- Two circuit boards lie on a tray under a lifting deck. This part keeps off whatever drops or drips from a tote.
- x from the robot's axle, y from its middle, z from the tray's top.
- Boards: x 37–167, y −109 to 102, top at z 9.6.
- Cables arch up to z 53.6 and leave forward and aft.
- Tray nuts, M5: x 62 and 148, y ±120.2.
- Seven fuses lie within x 66–162, y −101 to −21. They must be reached from above, under a separate cover with M4 screws at (58, −61) and (114, −13).
- Room: x 15–180, y ±127, z up to 105; ahead of x 45 the lift's sweep lowers this, to 69 at x 15. Posts at x 85–125 leave only y ±113.8 there.
- No load but handling. Indoors. 600 a year.

This is a light roof with room below its ends for cables. I laser-cut it from 1.52 mm 5052-H32, which folds at a radius of one thickness; 6061-T6 would tend to crack there. It is powder-coated.

The top lies at z 67.2 and covers x 22–178. The sides stand at y ±112, 1.8 mm inside the posts, and come down to 5 mm above the tray. Front and rear have only 12 mm lips, which end at z 55.2, so the highest cable passes 1.6 mm beneath them and drips still fall clear.

Four feet, 18 mm wide, turn outward at the tray's nuts. There they avoid the posts and can be screwed down from above with the lid in place.

The opening over the fuses is 96 × 80 mm. Two M4 clinch nuts beside it take the cover, so a fuse is changed without lifting the lid.

The part in FreeCAD (millimetres):

```python
"""Board lid. Roofs the two boards against what drops or drips from a tote; the cables leave under its lips.

Here z is counted from the ground under the robot; the tray's top lies at 197.76."""

import math
import FreeCAD as App
import Part
from FreeCAD import Vector

LID_T = 1.52
TRAY_T = 4.76
ARM_T = 7.94
SLAB = 12.7
CLEAR = {3: 3.4, 4: 4.5, 5: 5.5, 6: 6.6}
END_PLAY = 0.3
CLINCH = {4: (5.4, 7.9, 2), 5: (6.4, 8.7, 2), 6: (8.7, 11, 4)}  # self-clinching nuts: hole in the sheet, body, height
ARM_Y = 145
BUSH_WALL = 1
OUTER_IN = ARM_Y - ARM_T
INNER_OUT = OUTER_IN - BUSH_WALL - END_PLAY
INNER_IN = INNER_OUT - ARM_T
STRUT_TOP = 173
POST_H = 20
LID_X, LID_Y, LID_TOP, LID_LIP, LID_SCREW_X, LID_FOOT = (22, 178), 112, 265, 12, (62, 148), 18
FUSE_X, FUSE_Y, FUSE_LAP = (66, 162), (-101, -21), (6, 16)  # the opening over the fuses; its cover laps further on the sides that have a screw

STRUT_OUT = INNER_IN - BUSH_WALL - END_PLAY
STRUT_MID = STRUT_OUT - SLAB / 2
TRAY_Z = STRUT_TOP + POST_H
TRAY_TOP = TRAY_Z + TRAY_T
SIDES = (-1, 1)


def corners_of(xs, ys):
    return [(xs[0], ys[0]), (xs[1], ys[0]), (xs[1], ys[1]), (xs[0], ys[1])]


def outline(corners):
    """A face through corners (point, radius); radius 0 leaves the corner sharp."""
    bends = []
    for i, (point, radius) in enumerate(corners):
        if not radius:
            bends.append((point,))
            continue
        back = (corners[i - 1][0] - point).normalize()
        ahead = (corners[(i + 1) % len(corners)][0] - point).normalize()
        half = back.getAngle(ahead) / 2
        reach = radius / math.tan(half)
        middle = (back + ahead).normalize() * (radius / math.sin(half) - radius)
        bends.append((point + back * reach, point + middle, point + ahead * reach))
    edges = []
    for i, bend in enumerate(bends):
        edges.append(Part.LineSegment(bends[i - 1][-1], bend[0]).toShape())
        if len(bend) == 3:
            edges.append(Part.Arc(*bend).toShape())
    return Part.Face(Part.Wire(edges))


def folded(line, t, normal):
    """Section of a sheet whose middle follows the line, in the plane with this normal; the inner bend radius is one thickness."""
    ways = [(b - a).normalize() for a, b in zip(line, line[1:])]
    sides = {1: [], -1: []}
    for point, before, after in zip(line, ways[:1] + ways, ways + ways[-1:]):
        mitre = normal.cross(before + after) * (t / 2 / (1 + before.dot(after)))
        turn = before.cross(after).dot(normal)
        for side, corners in sides.items():
            radius = 0
            if abs(turn) > 1e-6:
                radius = t if turn * side > 0 else 2 * t
            corners.append((point + mitre * side, radius))
    return outline(sides[1] + sides[-1][::-1])


def drilled(d, depth, at):
    """Cutter for a through hole down from a place on a sheet of this depth."""
    return Part.makeCylinder(d / 2, depth + 2, at - Vector(0, 0, depth + 1))


LID_SCREWS = [(x, s * STRUT_MID) for x in LID_SCREW_X for s in SIDES]
FUSE_SCREWS = [(FUSE_X[0] - FUSE_LAP[1] / 2, sum(FUSE_Y) / 2), (sum(FUSE_X) / 2, FUSE_Y[1] + FUSE_LAP[1] / 2)]

(front, rear), y, z = LID_X, LID_Y - LID_T / 2, LID_TOP - LID_T / 2
bend, foot = 2 * LID_T + 2, TRAY_TOP + LID_T / 2
along_x, along_y = Vector(1, 0, 0), Vector(0, 1, 0)

start = front + bend
lid = folded([
    Vector(start, y, TRAY_TOP + bend),
    Vector(start, y, z),
    Vector(start, -y, z),
    Vector(start, -y, TRAY_TOP + bend),
], LID_T, along_x).extrude(along_x * (rear - front - 2 * bend))

start = bend - LID_Y
lips = folded([
    Vector(front + LID_T / 2, start, LID_TOP - LID_LIP),
    Vector(front + LID_T / 2, start, z),
    Vector(rear - LID_T / 2, start, z),
    Vector(rear - LID_T / 2, start, LID_TOP - LID_LIP),
], LID_T, along_y).extrude(along_y * (2 * (LID_Y - bend)))
lid = lid.fuse(lips).removeSplitter()

feet, holes = [], []
for x, at in LID_SCREWS:
    side = math.copysign(1, at)
    start = x - LID_FOOT / 2
    feet.append(folded([
        Vector(start, side * y, TRAY_TOP + bend + 1),
        Vector(start, side * y, foot),
        Vector(start, side * STRUT_OUT, foot),
    ], LID_T, along_x).extrude(along_x * LID_FOOT))
    holes.append(drilled(CLEAR[5], LID_T, Vector(x, at, TRAY_TOP + LID_T)))
lid = lid.fuse(feet).removeSplitter()

opening = outline([(Vector(cx, cy, LID_TOP - LID_T - 1), 5) for cx, cy in corners_of(FUSE_X, FUSE_Y)])
holes.append(opening.extrude(Vector(0, 0, LID_T + 2)))
for sx, sy in FUSE_SCREWS:
    holes.append(drilled(CLINCH[4][0], LID_T, Vector(sx, sy, LID_TOP)))

result = lid.cut(holes).removeSplitter()
Part.show(result)
```
